- Sets the tripping current of an overload relay from 1.8 to 2.5 A, by screwdriver, over ±90°. It must hold its setting unaided.
- Datum (mm): dial axis and underside of the cover; z up.
- Cover: 1 thick, hole 9.3. A flap closes directly on the cover, and an index mark lies behind the hole.
- Link: a peg presses from the left at z −6 with up to 5.1 N. It must stand 2.8 from the axis at mid-setting and move 0.6 either way, to the left for more current. The link's shift has to follow the square of the current.
- Spring: 2.4 outside, on a post that enters the dial, at most 2.6 thick there and ending at z −7.3; 5.8 long when fitted, it pushes up with 6.4 N.
- End stop: a housing rib 0.8 wide, 3.6 to 5.8 in front of the axis, top z −1.2.
- Housing below: z −10.7.
- Yearly need: 200,000.

The dial turns a quarter turn either way into a 0.6 mm shift of the link, and friction has to keep it there. It is an injection moulding in PA6 V0.

- **Cam:** a round eccentric, 0.6 mm off the axis and 2.8 mm in radius at the peg. At mid-setting the offset lies across the peg's line, so the throw is equal both ways.
- **Scale:** eight ticks, one for each 0.1 A. They are unevenly spaced, because heat goes with the square of the current and the cam with the sine of the angle. With ticks alone, the 1.8 A end cannot be told from the 2.5 A end, and a motor set the wrong way round could burn out. The figures 1.8 (right at mid-setting) and 2.5 (left) therefore stand in the 2.6 mm between the slot and each end tick. They are 1.2 mm high, in strokes 0.2 mm wide, and sunk 0.25 mm like the ticks.
- **Holding:** the spring presses a 10.2 mm flange against the cover. With friction of 0.2 this gives 6.4 × 0.2 × 4.9 = 6.3 N mm; the peg can turn the cam with at most 5.1 × 0.6 = 3.1 N mm.
- **Ends:** a bar under the flange meets the rib at both ends. Its face is 0.45 mm off the axis to allow for the rib's half width.
- **Top:** it stays 0.1 mm below the cover's surface, clear of the flap, and has a 1 mm screwdriver slot.

The model, in CadQuery:

```python
"""Dial."""

from math import asin, degrees
import cadquery as cq

DRAFT = 0.55
WALL = 1.2
RIB = 1.0
RIM_Z = 61.5
DIAL_D = 9
DIAL_AMPS = [k / 10 for k in range(18, 26)]
CAM_R, CAM_THROW, CAM_Z, DIAL_SPRING_Z = 2.8, 0.6, 51, (54.2, 60)  # each Z here counts from the relay's base; the dial is drawn from the cover's underside, RIM_Z
POST_D = 2.5
RECESS_Z = 62.5

top, low, high = RECESS_Z - RIM_Z - 0.1, DIAL_AMPS[0] ** 2, DIAL_AMPS[-1] ** 2
ticks = [90 + degrees(asin(2 * (amps ** 2 - low) / (high - low) - 1)) for amps in DIAL_AMPS]  # heat goes with the square, the eccentric with the sine

dial = (
    cq.Workplane("XY")
    .circle(DIAL_D / 2)
    .extrude(top)
    .union(cq.Workplane("XY").circle((DIAL_D + WALL) / 2).extrude(-RIB))
)

# eccentric
eccentric = (
    cq.Workplane("XY", origin=(0, -CAM_THROW, -RIB))
    .circle(CAM_R + 0.05)
    .extrude(CAM_Z - RIM_Z + RIB, taper=DRAFT)
)
dial = dial.union(eccentric)

# stop bar
stop_bar = (
    cq.Workplane("XY", origin=(0, 0.45 + WALL / 2, -RIB))
    .rect(DIAL_D, WALL)
    .extrude(-2.5 + RIB)
)
dial = dial.union(stop_bar)

bore = (
    cq.Workplane("XY", origin=(0, 0, CAM_Z - RIM_Z))
    .circle((POST_D + 0.25) / 2)
    .extrude(DIAL_SPRING_Z[1] - CAM_Z, taper=DRAFT)
)
dial = dial.cut(bore)

slot = cq.Workplane("XY", origin=(0, 0, top)).rect(1, 4.4).extrude(-0.9)
dial = dial.cut(slot)

# a tick for each 0.1 A
tick = cq.Workplane("XY", origin=(DIAL_D / 2 - 0.8, 0, top)).rect(1.1, 0.4).extrude(-0.25)
for angle in ticks:
    dial = dial.cut(tick.rotate((0, 0, 0), (0, 0, 1), angle))

# figures at the ends of the scale: 2.5 on the left, 1.8 on the right
strokes = (
    ((0.2, 1.2), [(1.4, 0), (2.2, 0), (2.7, 0)]),  # uprights of 1 and 8
    ((0.2, 0.7), [(-2.7, -0.25), (-2.2, 0.25), (-1.4, 0.25), (-0.9, -0.25)]),  # uprights of 2 and 5
    ((0.7, 0.2), [(x, y) for x in (-2.45, -1.15, 2.45) for y in (-0.5, 0, 0.5)]),  # level strokes of 2, 5 and 8
    ((0.2, 0.2), [(-1.8, -0.5), (1.8, -0.5)]),  # decimal points
)
for size, places in strokes:
    dial = dial.cut(cq.Workplane("XY", origin=(0, 0, top)).pushPoints(places).rect(*size).extrude(-0.25))

result = dial
```
